Mice climb out of clouded water onto this part, the standing surface of an escape platform.

- Round, 100 mm across, white, with its upper face unbroken and no edge that hurts a paw.
- It is carried from below by a brass insert at its centre: a flange 28 mm across, and a spigot 10.9 mm across that rises 5 mm above the underside.
- Three M3 screws come up through the flange on a 19 mm circle, at 30°, 150° and 270°, and reach 6 mm above the underside.
- Loads: 150 N on the middle, or 50 N at 45 mm from the centre.
- At most 12 mm thick and 120 g.
- Rinsed after every session; water up to 30 °C. The yearly need is 60, and no mould can be paid for.

White cast acrylic is coloured right through, so scratches from claws stay white, and it machines well. A laser-cut blank is turned on both sides to below the heated edge, then drilled, tapped and polished.

The thickness of 9 mm comes from the screws. They reach 6 mm in, the thread runs to 6.75 and the drill to 7.5, which leaves 1.5 mm of unbroken skin. The holes end flat, because a drill's point would thin that skin.

Strength follows easily. Across the line of two screws, with only 22 mm counted as working width, the rim load gives 50 × 40 / (22 × 9² / 6) = 7 MPa. The disc weighs about 83 g.

A central hole, 11 mm across and 5.5 deep, clears the spigot, so the flange seats flat. Both outer edges are rounded to 1 mm.

The part in FreeCAD (millimetres):

```python
"""Top."""

import math
import FreeCAD as App
import Part
from FreeCAD import Vector

BREAK = 0.3
PITCH = {3: 0.5, 4: 0.7, 5: 0.8}  # ISO metric coarse threads
TOP_D = 100
TOP_T = 9
TOP_R = 1
INSERT_D = 11
INSERT_HOLE_L = 5.5
FLANGE_PCD = 19
FLANGE_SCREWS = 3
TOP_SCREWS = [
    App.Rotation(Vector(0, 0, 1), 30 + i * 360 / FLANGE_SCREWS).multVec(Vector(FLANGE_PCD / 2, 0, 0))
    for i in range(FLANGE_SCREWS)
]
TOP_TAP = (6.75, 7.5)


def round_bar(d, z0, z1):
    """A cylinder on the z axis, from z0 to z1."""
    return Part.makeCylinder(d / 2, z1 - z0, Vector(0, 0, z0))


def rims(part, *circles):
    """The round edges of the given (diameter, height)."""
    edges = [e for e in part.Edges if isinstance(e.Curve, Part.Circle)]
    return [e for e in edges if any(abs(2 * e.Curve.Radius - d) < 0.001 and abs(e.Curve.Center.z - z) < 0.001 for d, z in circles)]


def tapped(m, depths):
    """The cutter of a blind tapped hole, going up the z axis from the origin."""
    thread, drilled = depths
    core = m - PITCH[m]
    return round_bar(m, 0, thread).fuse(round_bar(core, 0, drilled))


top = round_bar(TOP_D, 0, TOP_T)
top = top.makeFillet(TOP_R, rims(top, (TOP_D, 0), (TOP_D, TOP_T)))
top = top.cut(round_bar(INSERT_D, 0, INSERT_HOLE_L))
top = top.makeChamfer(BREAK, rims(top, (INSERT_D, 0)))
for at in TOP_SCREWS:
    top = top.cut(tapped(3, TOP_TAP).translated(at))

result = top
Part.show(result)
```
